On top of a camera robot's lifting column, this part holds the vertical pan axis. It stands on a 118 mm flange with a 50 mm pilot 3 mm high and four M6 bolts on a 104 mm circle; that flange has a flat 44 mm from the axis, because a motor hangs down past it. A 25 mm spindle runs in two 6805 bearings (37 mm outside, 7 mm wide), and its preload nut, 38 mm across, sits below the lower one. The spindle's shoulder rests on the upper bearing, 96 mm above the flange. On the flat's side, the pan motor's bracket needs a face 30 mm from the axis, with M4 threads at heights 72 and 89 mm. The camera tips the spindle with 9.3 N·m. 120 a year are needed, for indoor use.

Bearings as far apart as the height allows keep the camera steady. One seat is at the top, from 89 to 96 mm, and the other from 20 to 27 mm, which leaves room below for the nut. Their centres are 69 mm apart, so the camera's 9.3 N·m loads each with 135 N.

The part is round apart from two flats, so it is turned from 6061-T6 bar, with a bearing seat bored from each end. Between them the bore narrows to 33 mm, and its two shoulders locate the outer rings. At the foot a 50 mm bore fits the pilot and gives the nut space.

The outside steps from a 5 mm flange to 86 mm and then to a 64 mm neck. At 86 mm, the M6 heads still clear the body by 4 mm. The two flats are milled afterwards: one continues the flange's, the other seats the motor bracket. The housing is anodised.

The part in CadQuery (millimetres):

```python
"""Pan housing."""

import math
import cadquery as cq

TOP_TOP = 935
FLANGE_D, FLANGE_T, FLANGE_PCD, FLANGE_FLAT, FLANGE_PILOT = 118, 7, 104, 44, 50
PAN_Z = TOP_TOP + FLANGE_T
PAN_FOOT_T, PAN_STEP_D, PAN_STEP_H, PAN_NECK_D, PAN_H = 5, 86, 33, 64, 96
PAN_NUT_ROOM = 20
PAN_GEAR_Z = 1047
BRACKET_X = 30
BRACKET_SCREWS = (-16, -33)
PITCH = {3: 0.5, 4: 0.7, 5: 0.8, 6: 1, 8: 1.25, 10: 1.5}
CLEAR = {3: 3.4, 4: 4.5, 5: 5.5, 6: 6.6, 8: 9, 10: 11}
BEARINGS = {608: (8, 22, 7, 12.5), 625: (5, 16, 5, 8.5), 6001: (12, 28, 8, 17.1), 6805: (25, 37, 7, 28.8), 6902: (15, 28, 7, 19.2)}  # bore, outside, width, inner ring
SEAT_PRESS = 0.01


def stepped(start, outside, bore, edge=0.5):
    """A turned piece. Rows are (diameter, up to z), from z = start; every outer corner is chamfered."""
    def run(rows):
        feet = [start, *(z for _, z in rows)]
        return [p for (d, z), foot in zip(rows, feet) for p in ((d / 2, foot), (d / 2, z))]

    corners = run(outside) + run(bore)[::-1]
    broken = set()
    for a, b, c in zip(corners[-1:] + corners, corners, corners[1:] + corners[:1]):
        if (b[0] - a[0]) * (c[1] - b[1]) - (b[1] - a[1]) * (c[0] - b[0]) > 0:
            broken.add((round(b[0], 3), round(b[1], 3)))
    return (
        cq.Workplane("XZ")
        .polyline(corners)
        .close()
        .revolve(360, (0, 0), (0, 1))
        .edges("%CIRCLE")
        .filter(lambda e: (round(e.radius(), 3), round(e.Center().z, 3)) in broken)
        .chamfer(edge)
    )


def tapped_hole(d, depth, origin):
    """A tapped hole with its drill point, from origin along +x."""
    core = round(d - PITCH[d], 1)
    drilled = depth + 3 * PITCH[d]
    tip = drilled + core / 2 / math.tan(math.radians(59))
    return (
        cq.Workplane("XZ", origin=origin)
        .polyline([(0, 0), (0, d / 2), (depth, d / 2), (depth, core / 2), (drilled, core / 2), (tip, 0)])
        .close()
        .revolve(360, (0, 0), (1, 0))
    )


def bearing_seat(number):
    _, outside, width, _ = BEARINGS[number]
    return outside - SEAT_PRESS, width


def flange_holes(thickness):
    """Four M6 on a 104 circle, and the flat that clears the pan motor."""
    holes = cq.Workplane("XY").polarArray(FLANGE_PCD / 2, 45, 360, 4).circle(CLEAR[6] / 2).extrude(thickness)
    flat = cq.Workplane("XY", origin=(-FLANGE_FLAT, 0, 0)).box(FLANGE_D, FLANGE_D, thickness, centered=(False, True, False))
    return holes, flat.translate((-FLANGE_D, 0, 0))


BRACKET_FLAT_Z = PAN_GEAR_Z - PAN_Z + BRACKET_SCREWS[1] - 8


def make_pan_housing():
    outside, width = bearing_seat(6805)
    housing = stepped(
        0,
        [(FLANGE_D, PAN_FOOT_T), (PAN_STEP_D, PAN_STEP_H), (PAN_NECK_D, PAN_H)],
        [(FLANGE_PILOT, PAN_NUT_ROOM), (outside, PAN_NUT_ROOM + width), (33, PAN_H - width), (outside, PAN_H)],
    )
    holes, flat = flange_holes(PAN_FOOT_T)
    housing = housing.cut(holes).cut(flat)
    bracket_flat = (
        cq.Workplane("XY", origin=(-BRACKET_X - 10, 0, BRACKET_FLAT_Z))
        .box(10, PAN_NECK_D, PAN_H, centered=(False, True, False))
    )
    housing = housing.cut(bracket_flat)
    for z in BRACKET_SCREWS:
        housing = housing.cut(tapped_hole(4, 7, (-BRACKET_X, 0, PAN_GEAR_Z - PAN_Z + z)))
    return housing


result = make_pan_housing()
```
